We need a housing for the wheel bearing of a small robot drive, 2,000 a year. Take the bracket's outer face on the axle line as datum, z outward.

The bearing is 15 × 24 × 7 mm and lies with its outer ring against the bracket, from z = 0 to 7. The housing must hold that ring against outward thrust. The inner ring, up to 18.6 mm across, and a 17 mm hub shank turn inside it.

The bracket has four 3.4 mm holes for M3 × 8 screws from behind, 18 mm above and below the axle and 7 mm to either side. It is 3 mm thick. The motor shaft already fixes where the bearing's centre lies. Turning bolt ends begin at z = 11.7.

The wheel loads the bearing with 66 N at z = 42.5, and with 24 N of side thrust at 50 mm radius. It is used indoors.

The shaft decides where the bearing sits, so the housing gets no locating rim on the bracket. Its screws have 0.2 mm of play a side and are tightened with the wheel on.

It is a ring 45 mm across and 8 mm thick, turned from 6061-T6 and anodised. The 24 mm seat is 7 mm deep, which puts the outer ring between the bracket and a 1 mm lip. The lip covers the outer ring, and its 20 mm opening clears both the inner ring and the shank. Seat and lip face are cut in one chucking, so they are square.

About the bearing's middle the wheel's moment is 66 × 39 + 24 × 50 = 3,800 N mm. Over the 36 mm between the screw rows that is about 53 N a screw, and outward thrust adds 6 N. The M3 threads are tapped right through and hold 5 mm of screw. The outer face stays 3.7 mm from the bolts.

The part in build123d (millimetres):

```python
"""Bearing boss. Its lip and the bracket shut the bearing's outer ring in between them.
The motor's shaft, in the hub's bore, is its pilot: its screws have 0.2 of play a side and are tightened with the wheel on, so the two cannot bind."""

from build123d import *

PILOT_D = 20
BEARING_OD = 24
BEARING_W = 7
BOSS_D, BOSS_T = 45, 8
BOSS_PITCH = (14, 36)  # four M3: 14 across, 36 from above the axle to below it, which is along x here
EDGE = 0.4  # lead-ins and broken edges


def half_section(*points):
    """A face in the XZ plane through (radius, z) points, to be revolved about Z."""
    with BuildSketch(Plane.XZ) as section:
        with BuildLine():
            Polyline(*points, close=True)
        make_face()
    return section.sketch


BOSS_OUTSIDE = [(BOSS_D / 2 - EDGE, 0), (BOSS_D / 2, EDGE), (BOSS_D / 2, BOSS_T - EDGE), (BOSS_D / 2 - EDGE, BOSS_T)]
BOSS_INSIDE = [(BEARING_OD / 2 + EDGE, 0), (BEARING_OD / 2, EDGE), (BEARING_OD / 2, BEARING_W), (PILOT_D / 2, BEARING_W), (PILOT_D / 2, BOSS_T)]

with BuildPart() as boss:
    revolve(half_section(*BOSS_OUTSIDE, *reversed(BOSS_INSIDE)), Axis.Z)
    with GridLocations(*reversed(BOSS_PITCH), 2, 2):
        Hole(3 / 2)  # tapped M3

result = boss.part
```
